Please design the rung that ties together the two side plates of a robot's leg. We need 100 a year, two for each robot.

The plates are 8 mm thick, their inner faces 106 mm apart. Each is 36 mm wide where your part meets it and is held by two M5 screws, 20 mm apart across the leg, which reach 8 to 9 mm into your part. A split ring for the leg's sleeve closes round the leg at the same height. Its halves are 14 mm high, seat on two sides 36 mm apart, and each takes two M4 screws, 68 mm apart along the rung, which reach 10 mm into your part.

Powered joints lie below and above; along the leg you have from 15 mm below to 25 mm above the screws' line. One plate is fixed to the driven joints. At worst the other hangs 220 N on your far end, along the leg. It is dry in there.

The neighbours set the length of 106 mm and the width of 36. What is left to choose is the height along the leg: 16 mm.

That height gives the end screws their lever. Taken as a cantilever, 220 N at 106 mm makes 23 N m. The two M5 sit 8 mm from the edge that the end tips on, so each takes about 1,460 N, well within an M5's preload. At the threaded root the stress is near 15 MPa. The 14 mm ring halves also find a full seat.

It is milled from 6061-T6 flat bar, so only the ends and threads need care. All eight holes are tapped 11 mm deep in a jig, two M5 in each end and two M4 in each side. A 22 mm hole goes through the middle; there the stress is highest, about 20 MPa, which is little for this alloy.

CAD program (build123d, mm):

```python
"""Link strut."""

from build123d import *

PITCH = {3: 0.5, 4: 0.7, 5: 0.8, 6: 1}
OUTPUT_Z = 19
CAN_END = -83
LID_PLATE = 2
LID_SHOULDER = 2
IDLER_AT = CAN_END - LID_PLATE - LID_SHOULDER
FORK = (OUTPUT_Z - IDLER_AT) / 2  # half the room between the link's plates
PLATE_WAIST = 36
STRUT_HOLE, STRUT_TAP = 22, 11
STRUT_T = 16
STRUT_SCREWS = 20
RING_SPOKES = 68
SUB = Mode.SUBTRACT
DOWN = (Align.CENTER, Align.CENTER, Align.MAX)


def holes(face, spots, d, depth):
    """Holes that go down from a face."""
    with Locations(face), Locations(*spots):
        Cylinder(d / 2, depth, align=DOWN, mode=SUB)


def tapped(face, spots, size, depth):
    """Blind threads, drilled three pitches deeper."""
    holes(face, spots, size, depth)
    holes(face, spots, size - PITCH[size], depth + 3 * PITCH[size])


def pair(pitch, x=0, y=0):
    return [(x - pitch / 2, y), (x + pitch / 2, y)]


STRUT_ENDS = [Plane((side * FORK, 0, 0), (0, 1, 0), (side, 0, 0)) for side in (-1, 1)]
STRUT_SIDES = [Plane((0, side * PLATE_WAIST / 2, 0), (1, 0, 0), (0, side, 0)) for side in (-1, 1)]

with BuildPart() as strut:
    Box(2 * FORK, PLATE_WAIST, STRUT_T)
    Hole(STRUT_HOLE / 2)
    for end, side in zip(STRUT_ENDS, STRUT_SIDES):
        tapped(end, pair(STRUT_SCREWS), 5, STRUT_TAP)
        tapped(side, pair(RING_SPOKES), 4, STRUT_TAP)

result = strut.part
```
